- Shell that wraps a wearer's left thigh in a walking exoskeleton and draws it against a stiff metal hoop.
- The hoop, 72 mm high, lies outside it, round the leg's outer side and back. It takes the 490 N of rising from a chair.
- Inside lies a 6 mm foam pad, 90 mm high.
- Hoop threads: three M4 on the outer side, at 6 mm above and 10 and 26 mm below mid-height, and one behind.
- Two M5 button heads, 9.5 mm across, hold the hoop to the leg, 25 mm apart and 21 mm above mid-height. Keys must reach three more screws, 3 mm above and 12 and 27 mm below it. The cuff has five fore-and-aft settings over 50 mm.
- Two strap ratchets in front, 17 mm above and below the middle, each on two M4 screws 16 mm apart. Their heads lie sunk in a 3 mm liner between the shell's front and the pad.
- Thighs up to 600 mm round; must open for a seated patient.
- 100 a year.

The hoop carries the load, so the shell can be thin enough to fold open. I cut it flat by laser from 1.5 mm PC-ABS, about 473 × 82 mm, and bend it hot over a form. A simple form suits the number, and every hole is cut while the sheet is flat.

The wing on the leg's inner side folds back. Straightening its tightest bend, 55 mm in radius, strains the surface by 0.75/55 = 1.4 %, which the plastic takes again and again.

Closed, it measures 165 mm fore and aft by 128 mm across, with a gap of about 29 mm in front, wider on larger thighs, that the straps bridge. At 82 mm high it stands 5 mm past the hoop on each side, while the pad runs 4 mm further as a soft rim.

Slots 11 mm wide clear the M5 heads at all five settings, and 7 mm slots let the keys through. 4.5 mm holes take the hoop's and ratchets' screws.

The model, in build123d:

```python
"""Thigh cuff left. X runs rearward, Y outward and Z down the leg, from the cuff's mid-height."""

import math
from build123d import *

CLEARANCE = {2: 2.4, 3: 3.4, 4: 4.5, 5: 5.5, 6: 6.6}
CLAMP_SCREWS_X = (232, 262)
INDEX_X = 247
THIGH_CLAMP_Y = 14
THIGH_INDEX_Y = 0
CUFF_SCREWS = [(214, y) for y in (-17.5, 7.5)]
THIGH_SLIDE_SCREWS = [(x, THIGH_CLAMP_Y) for x in CLAMP_SCREWS_X] + [(INDEX_X, THIGH_INDEX_Y)]
CUFF_T = 1.5
CUFF_RIM = 4
RATCHET_SCREWS = (-10, 6)
THIGH_CUFF_X = 235
THIGH_CUFF = dict(path=((-80, -118), 90, [58, (16, -90), 99, (50, -90), 18, (60, -90), 47, (55, -52), 15]),
                  height=90, corner=13, x=(THIGH_CUFF_X, THIGH_CUFF_X), straps=(-17, 17), ratchet=34, tail=121, tip=20, eye=False,
                  hoop=(72, -62), spare=75, shifts=[12.5 * k for k in range(-1, 4)], fixings=[(z, -52) for z in (-6, 10, 26)],  # shifts: its settings, rearward
                  screws=[(x - THIGH_CUFF_X, y) for x, y in CUFF_SCREWS], keyways=[(x - THIGH_CUFF_X, y) for x, y in THIGH_SLIDE_SCREWS])
FROM_BASE = (Align.CENTER, Align.CENTER, Align.MIN)
CUT = Mode.SUBTRACT


def polar(radius, angle):
    return radius * math.cos(math.radians(angle)), radius * math.sin(math.radians(angle))


def slot(a, b, width):
    a, b = Vector(*a), Vector(*b)
    with BuildSketch(mode=Mode.PRIVATE) as shape:
        SlotCenterPoint((a + b) / 2, b, width)
    return shape.sketch


def slab(face, low, high, mode=Mode.ADD, plane=Plane.XY):
    """Extrudes a face between two heights over a plane."""
    return extrude(face.moved(plane.offset(low).location), amount=high - low, dir=plane.z_dir, mode=mode)


def rods(points, way, d, length, mode=Mode.ADD):
    with Locations(*[Plane(p, z_dir=way).location for p in points]):
        Cylinder(d / 2, length, align=FROM_BASE, mode=mode)


def drilled(points, way, d, depth, mouth=0):
    """Holes from points along way, with a 90 degree chamfer of that width at the mouth."""
    rods(points, way, d, depth, CUT)
    if mouth:
        with Locations(*[Plane(p, z_dir=way).location for p in points]):
            Cone(d / 2 + mouth, d / 2, mouth, align=FROM_BASE, mode=CUT)


def stations(path, inset=0, parts=2):
    """For each straight or bend of a band's path: (point, heading) at even steps, inset to the left of the path."""
    at, heading, found = Vector(*path[0]), path[1], []
    for move in path[2]:
        if isinstance(move, tuple):
            side = math.copysign(90, move[1])
            centre = at + Vector(*polar(move[0], heading + side))
            row = [(centre - Vector(*polar(move[0], h + side)), h) for h in (heading + move[1] * k / parts for k in range(parts + 1))]
        else:
            row = [(at + Vector(*polar(move * k / parts, heading)), heading) for k in range(parts + 1)]
        at, heading = row[-1]
        found.append([(p + Vector(*polar(inset, h + 90)), h) for p, h in row])
    return found


def band(path, near, far):
    """The section of a sheet that lies between two insets of a path."""
    sides = [stations(path, inset) for inset in (near, far)]
    edges = [Edge.make_three_point_arc(*(p for p, _ in row)) if isinstance(move, tuple) else Edge.make_line(row[0][0], row[-1][0])
             for side in sides for move, row in zip(path[2], side)]
    edges += [Edge.make_line(sides[0][k][k][0], sides[1][k][k][0]) for k in (0, -1)]
    return Face(Wire.combine(edges)[0])


def end_corners(part, thickness):
    """The short edges at the corners of a band."""
    return [e for e in part.edges().filter_by(GeomType.LINE) if abs(e.length - thickness) < 1e-4]


def cuff_seats(cuff):
    """Planes on the shell's outer face, looking out: the hoop's screws, the shell's, the straps' roots, the liner and the ratchets."""
    rows = stations(cuff["path"])
    (front, end), side, (rear, middle, _) = cuff["path"][0], rows[2][0][0].Y, rows[4][1][0]
    flat = lambda spots: [Plane((y, side, z), x_dir=(1, 0, 0), z_dir=(0, 1, 0)) for z, y in spots]
    behind = lambda heights: [Plane((rear, middle, z), x_dir=(0, -1, 0), z_dir=(1, 0, 0)) for z in heights]
    return dict(screws=flat(cuff["screws"]), row=flat(sorted({(z, y - shift) for z, y in cuff["screws"] for shift in cuff["shifts"]})),
                fixings=flat(cuff["fixings"]) + behind([0]), roots=behind(cuff["straps"]),
                liner=[Plane((front, end + cuff["ratchet"], 0), x_dir=(0, 1, 0), z_dir=(-1, 0, 0))],
                ratchets=[Plane((front, end + cuff["ratchet"], z), x_dir=(0, 1, 0), z_dir=(-1, 0, 0)) for z in cuff["straps"]])


def cuff_slots(cuff, kind, width):
    """Openings in the outer side that lie over the frame's screws at every setting of the cuff."""
    side, shifts = stations(cuff["path"])[2][0][0].Y, cuff["shifts"]
    for z, y in cuff[kind]:
        if len(shifts) > 1:
            slab(slot((y - shifts[0], z), (y - shifts[-1], z), width), -side - 10, -side + 10, CUT, Plane.XZ)
        else:
            drilled([(y, side - 10, z)], (0, 1, 0), width, 20)


def shell_path(cuff):
    """The shell stops short of the pad's ends, which stand out as a soft rim."""
    (front, end), heading, (first, *moves, last) = cuff["path"]
    return (front, end + CUFF_RIM), heading, [first - CUFF_RIM, *moves, last - CUFF_RIM]


cuff = THIGH_CUFF

seats = cuff_seats(cuff)
with BuildPart() as shell:
    slab(band(shell_path(cuff), 0, -CUFF_T), CUFF_RIM - cuff["height"] / 2, cuff["height"] / 2 - CUFF_RIM)
    fillet(end_corners(shell, CUFF_T), cuff["corner"] - CUFF_RIM)
    cuff_slots(cuff, "screws", 11)
    cuff_slots(cuff, "keyways", 7)
    for seat in seats["fixings"]:
        drilled([seat.origin], -seat.z_dir, CLEARANCE[4], CUFF_T)
    for seat in seats["ratchets"]:
        drilled([seat.origin + seat.x_dir * x for x in RATCHET_SCREWS], -seat.z_dir, CLEARANCE[4], CUFF_T)

result = shell.part
```
